The hydraulic tank of a pump robot stands behind a sloping service opening in the hood. Oil is filled and dipped through that opening, by hand, so the tank needs a filler pipe that points at it.

- Tank front: upright steel sheet, 2 mm. Its filling hole is an upright slot, 62 mm high and 44 mm wide.
- The pipe's axis starts at the slot's centre and rises forward at 45°, square to the opening. The opening's plane is 264 mm away along this axis.
- At the outer end a steel weld-in socket for the breather: 52 mm outside, with a 47.6 mm spigot. Socket and breather together stand 56 mm high and must stay at least 20 mm behind the opening.
- A resting oil can loads the end with 200 N.
- The joints must be oil-tight.

Yearly need: 60.

The axis is straight, so plain tube will do: 55 × 3 mm S235, sawn square at one end and mitred at 45° at the other, welded and powder coated.

The 49 mm bore takes the socket's 47.6 mm spigot, and the 55 mm end leaves a ledge round the 52 mm socket for the weld. At the mitre the bore becomes an oval of 49 × 69 mm. It surrounds the 44 × 62 mm slot on all sides, so the weld lies on sound sheet.

On its axis the neck is 175 mm long. With 56 mm of socket and breather the cap ends 33 mm behind the opening, easy to reach and clear of the cover.

The oil can gives 200 N × 175 mm, or 6 MPa in the tube. The 3 mm wall is chosen for welding, not for strength.

The part in CadQuery (millimetres):

```python
"""Oil neck. Its axis meets the tank's wall at z = 0, and its longer side is toward +x."""

import cadquery as cq

HEAVY = 3  # the tube's wall
SLOPE_ANGLE = 45
OIL_NECK_D = 55
OIL_NECK_L = 175

neck = (
    cq.Workplane("XY", origin=(0, 0, -OIL_NECK_D))
    .circle(OIL_NECK_D / 2)
    .circle(OIL_NECK_D / 2 - HEAVY)
    .extrude(OIL_NECK_D + OIL_NECK_L)
)

# everything below the tank's sloping wall
below_wall = (
    cq.Workplane("XY")
    .transformed(rotate=(0, 90 - SLOPE_ANGLE, 0))
    .rect(4 * OIL_NECK_D, 4 * OIL_NECK_D)
    .extrude(-2 * OIL_NECK_D)
)

result = neck.cut(below_wall)
```
